The arm of a small multirotor is a hollow box of thin sheet, 18 mm high and 25.8 mm wide inside, and is clamped between two plates by two M3 bolts that pass down its centre line, 56 mm apart. This part keeps the box from being crushed: each bolt is tightened to 1.2 N m, about 2,000 N of squeeze. The box ends 10 mm inboard of the inner bolt, wires need a passage at least 9 mm wide along each side wall, every gram counts, and 180 parts are wanted a year.

Two loose sleeves would carry the squeeze, but they could fall over while the plates are being closed. I join two posts into one frame, 64 x 18 mm, which stands by itself and holds both bolt holes at their spacing.

It is milled from 6 mm flat bar in 6061-T6. Set on the centre line, it leaves 9.9 mm on each side for the wires. Each post is 8 x 6 mm with a 3.4 mm hole down its length. The metal left is 48 - 9 = 39 mm², so 2,000 N gives 51 MPa.

The rails between the posts only tie them together, so they are 2.5 mm high. The window between them, 48 x 13 mm with 4 mm corners, takes out about 10 g of a 19 g block. The bolt holes run the full 18 mm and are drilled in a jig, after which the block is tumbled and anodised.

The part in CadQuery (millimetres):

```python
"""Root block. Takes the squeeze of the two root bolts; the wires pass on both sides.

Drawn lying on its side: x runs along the arm, y is the arm's height and z runs across it."""

import cadquery as cq

BAR = 6
M3_CLEAR = 3.4
ARM_GAP = 18
ROOT_BOLTS, ROOT_BLOCK_W = (68, 124), 8

span = ROOT_BOLTS[1] - ROOT_BOLTS[0]
window = (
    cq.Workplane("XY")
    .rect(span - ROOT_BLOCK_W, ARM_GAP - 5)
    .extrude(BAR)
    .edges("|Z")
    .fillet(4)
)
block = (
    cq.Workplane("XY")
    .rect(span + ROOT_BLOCK_W, ARM_GAP)
    .extrude(BAR)
    .edges("|Z")
    .fillet(0.5)
    .cut(window)
    .faces(">Y")
    .workplane(origin=(0, ARM_GAP / 2, BAR / 2))
    .pushPoints([(s * span / 2, 0) for s in (1, -1)])
    .hole(M3_CLEAR)
)

result = block
```
